- Links two neighbouring number drums in a pipette's counter. Once per turn of the lower drum it must move the upper one by a digit (36°), and hold it still otherwise.
- Heights are from the top of the lower drum's number band.
- It turns on a fixed 1.5 mm steel pin, 8.4 mm from the drums' axis.
- Lower drum: a plain rim of 6.4 mm radius from 0 to 1, with one gap. A tooth stands at each side of the gap, from 0 to 2.2, 18° apart.
- Upper drum: a full ring of 20 teeth, module 0.6, from 2.4 to 3.6. Its number band overhangs from 3.6.
- Both drums are acetal.
- The handle leaves a 6.7 mm wide slot round the pin.
- Finger-light loads, both directions, no oil.
- Two per pipette: 100,000 a year.

Eight teeth of module 0.6 suit the 8.4 mm centres: 0.6 × (20 + 8) / 2. The lower drum's two teeth turn the pinion a quarter, which is two teeth, and two of the upper drum's 20 are 36°.

Locking needs a second shape. In the lowest 1.2 mm only every other tooth is present. Two of these four long teeth straddle the lower drum's rim, so the pinion can't turn until the gap comes round. The other four start above the rim and would hit it if they were longer.

The pinion is 3.4 mm tall in the 3.6 mm between the bands, which keep it in place on its pin. It is 6 mm across, so it clears the slot by 0.35 mm on each side. The bore is 1.6 mm, loose on the pin.

I mould it in PA6, since nylon runs dry on acetal with less wear than acetal on itself. Nothing stands below the short teeth, so one mould half forms all eight.

The part in FreeCAD (millimetres):

```python
"""Carry pinion. Every other tooth reaches down to the drum's locking rim."""

import FreeCAD as App
import Part
from FreeCAD import Vector
from math import acos, cos, pi, radians, sin, tan

MODULE = 0.6
PINION_TEETH = 8
BACKLASH = 0.06
LAYER = 1.2
AXLE_D = 1.5
PINION_H = 3 * LAYER - 0.2


def tooth(count, tip):
    """One involute tooth along +X, out to the radius tip."""
    pitch = MODULE * count / 2
    base, root = pitch * cos(radians(20)), pitch - 1.25 * MODULE
    involute = lambda r: tan(acos(min(base / r, 1))) - acos(min(base / r, 1))
    half = lambda r: (pi * MODULE / 2 - BACKLASH) / (2 * pitch) + involute(pitch) - involute(r)
    flank = [Vector(r * cos(half(r)), r * sin(half(r)), 0) for r in (root - 0.2, base, (base + tip) / 2, tip)]
    other = [Vector(p.x, -p.y, 0) for p in flank]
    edges = [
        Part.LineSegment(other[0], flank[0]).toShape(),
        Part.LineSegment(flank[0], flank[1]).toShape(),
        Part.Arc(*flank[1:]).toShape(),
        Part.Arc(flank[3], Vector(tip, 0, 0), other[3]).toShape(),
        Part.Arc(other[3], other[2], other[1]).toShape(),
        Part.LineSegment(other[1], other[0]).toShape(),
    ]
    return Part.Face(Part.Wire(edges))


one = tooth(PINION_TEETH, MODULE * (PINION_TEETH / 2 + 1))
axis = Vector(0, 0, 1)

# The cylinder's seam is turned to lie inside a full-height tooth
core = Part.makeCylinder(MODULE * (PINION_TEETH / 2 - 1.25), PINION_H).rotated(Vector(), axis, 45)
teeth = []
for start, angle in ((0, 45), (LAYER, 0)):
    solid = one.translated(Vector(0, 0, start)).extrude(Vector(0, 0, PINION_H - start))
    for i in range(PINION_TEETH // 2):
        teeth.append(solid.rotated(Vector(), axis, angle + i * 360 / (PINION_TEETH // 2)))
pinion = core.multiFuse(teeth).removeSplitter()
pinion = pinion.cut(Part.makeCylinder(AXLE_D / 2 + 0.05, PINION_H))

result = pinion
Part.show(result)
```
